- Fixed stub on which one side of a robot's wrist turns, while cables pass through its middle.
- Distances run outward from the wrist's centre plane.
- Bearing, 40 × 52 × 7 mm: inner ring on this part, from 37 to 44 mm.
- Forearm cheek: 53 mm bore from 47 mm outward, then a 77 mm recess from 60 to 65 mm with four M4 threads on a 65 mm circle.
- A cable guide of 30 mm diameter turns inside it, out to 62 mm. From 60 mm on, a hub of 35 mm diameter surrounds the guide.
- A cable drum of 75 mm diameter turns outside, from 68.2 mm on.
- Worst radial load at the bearing: 2.3 kN, in a collision.
- 300 are needed each year.

The bearing has to run true to the forearm's bore, so journal and pilot are turned in one chucking. C45 steel takes a ground journal, 40.015 mm, for a tight inner ring.

The wall there is 4 mm, round a 32 mm bore that clears the cable guide by 1 mm all round. In a collision the shear is 2,300 N / 452 mm² = 5 MPa, so running clearance decides the wall and not strength.

Behind the journal, a 43 mm shoulder stops the inner ring without touching the outer one. Then come the 52.96 mm pilot and a 76 mm flange. The flange is 5 mm thick, so it ends flush with the cheek, and low button heads fit under the turning drum.

The bore flares toward the outside. At 60 mm it has opened to 39 mm, which leaves 2 mm round the hub. A thin black finish protects the steel.

CAD program (CadQuery, mm):

```python
"""Trunnion."""

import cadquery as cq

CLEAR = {3: 3.4, 4: 4.5, 5: 5.5, 6: 6.6, 8: 9, 10: 11, 12: 13.5}
PILOT_PLAY = 0.04

CHEEK_Y = 65
FORK_Y = 47
TRUNNION_PILOT, TRUNNION_FLANGE, TRUNNION_CIRCLE, TRUNNION_THICK = 53, 76, 65, 5
BEARING_AT = 37
BEARING = (40, 52, 7)


def spigot(d, play=PILOT_PLAY):
    return (d - play) / 2


C = 0.5  # lead-in on turned pieces
TRUNNION_SEAT, JOURNAL = CHEEK_Y - TRUNNION_THICK, BEARING[0] + 0.015  # the journal is ground to m5
TRUNNION_OUT = [
    (JOURNAL / 2 - C, BEARING_AT),
    (JOURNAL / 2, BEARING_AT + C),
    (JOURNAL / 2, BEARING_AT + BEARING[2]),
    (21.5, BEARING_AT + BEARING[2]),
    (21.5, FORK_Y + 0.5),
    (spigot(TRUNNION_PILOT) - C, FORK_Y + 0.5),
    (spigot(TRUNNION_PILOT), FORK_Y + 1),
    (spigot(TRUNNION_PILOT), TRUNNION_SEAT),
    (TRUNNION_FLANGE / 2 - C, TRUNNION_SEAT),
    (TRUNNION_FLANGE / 2, TRUNNION_SEAT + C),
    (TRUNNION_FLANGE / 2, CHEEK_Y - C),
    (TRUNNION_FLANGE / 2 - C, CHEEK_Y),
]
TRUNNION_IN = [(17, BEARING_AT), (16, BEARING_AT + 1), (16, CHEEK_Y - 12), (21, CHEEK_Y - 2), (23, CHEEK_Y)]

trunnion = (
    cq.Workplane("XZ")
    .polyline(TRUNNION_OUT + TRUNNION_IN[::-1])
    .close()
    .revolve(360, (0, 0, 0), (0, 1, 0))
)

# screw holes
trunnion = (
    trunnion.faces(">Z")
    .workplane(origin=(0, 0, CHEEK_Y))
    .polarArray(TRUNNION_CIRCLE / 2, 45, 360, 4)
    .hole(CLEAR[4])
)

result = trunnion
```
